Each motor of a quadcopter stands on four soft mounts, which keep its vibration from a laser scanner. This is one mount. It sits in a 10.5 mm hole in a 3 mm plate, 28 mm from the motor's axis. Take the plate's underside as zero. A metal sleeve of 5 mm diameter runs through the middle; its 12 mm flange lies at -4 mm, and its other end bears hard on the motor's own plate at +7 mm. At full power the motor lifts with 73 N and twists with 2.4 N m, which four mounts share. It must stay elastic from -20 to +40 °C, and must not rattle when the load reverses. The yearly need is 1,600.

A share of the load is 18 N upward and 2.4/(4 × 0.028) = 21 N sideways, so the mount needs rubber on both faces of the plate and inside its hole. That makes a grommet: two 13 mm flanges joined by a 10.5 mm neck, 3 mm long, with a 5 mm bore for the sleeve.

Silicone keeps its spring over the whole temperature range. The flanges are moulded 4.5 mm thick for gaps of 4 mm. The sleeve's length therefore squeezes each by 0.5 mm, and neither goes slack when thrust rises or falls.

At 1,600 a year a small compression mould pays. It parts at the groove's lower shoulder, and the soft flange stretches out of the upper half. The two outer rims are rounded by 1.5 mm; the edges at the groove stay square, to seat on the plate.

CAD program (build123d, mm):

```python
"""Motor damper. A silicone grommet, as moulded; its groove sits in the damper plate, and its pin squeezes both flanges."""

from build123d import *

MOUNT_T = 3
DAMPER_D = 13
DAMPER_H = 4
DAMPER_NECK = 10.5
DAMPER_PIN_D = 5
DAMPER_SQUEEZE = 0.5


def shape(points, radius=0.0, plane=Plane.XY):
    """A polygon with rounded corners."""
    area = sum(a[0] * b[1] - a[1] * b[0] for a, b in zip(points, points[1:] + points[:1]))
    with BuildSketch(plane) as sketch:
        Polygon(*(points if area > 0 else points[::-1]), align=None)
        if radius:
            fillet(sketch.vertices(), radius)
    return sketch.sketch


def turned(outline):
    """The half section (radius, height) of a turned piece."""
    return shape(outline, plane=Plane.XZ)


a, b, c, h = DAMPER_PIN_D / 2, DAMPER_NECK / 2, DAMPER_D / 2, DAMPER_H + DAMPER_SQUEEZE
with BuildPart() as damper:
    revolve(turned([(a, -h), (c, -h), (c, 0), (b, 0), (b, MOUNT_T), (c, MOUNT_T), (c, MOUNT_T + h), (a, MOUNT_T + h)]), Axis.Z)
    rims = damper.edges().filter_by(GeomType.CIRCLE).group_by(SortBy.RADIUS)[-1].sort_by(Axis.Z)
    fillet([rims[0], rims[-1]], 1.5)

result = damper.part
```
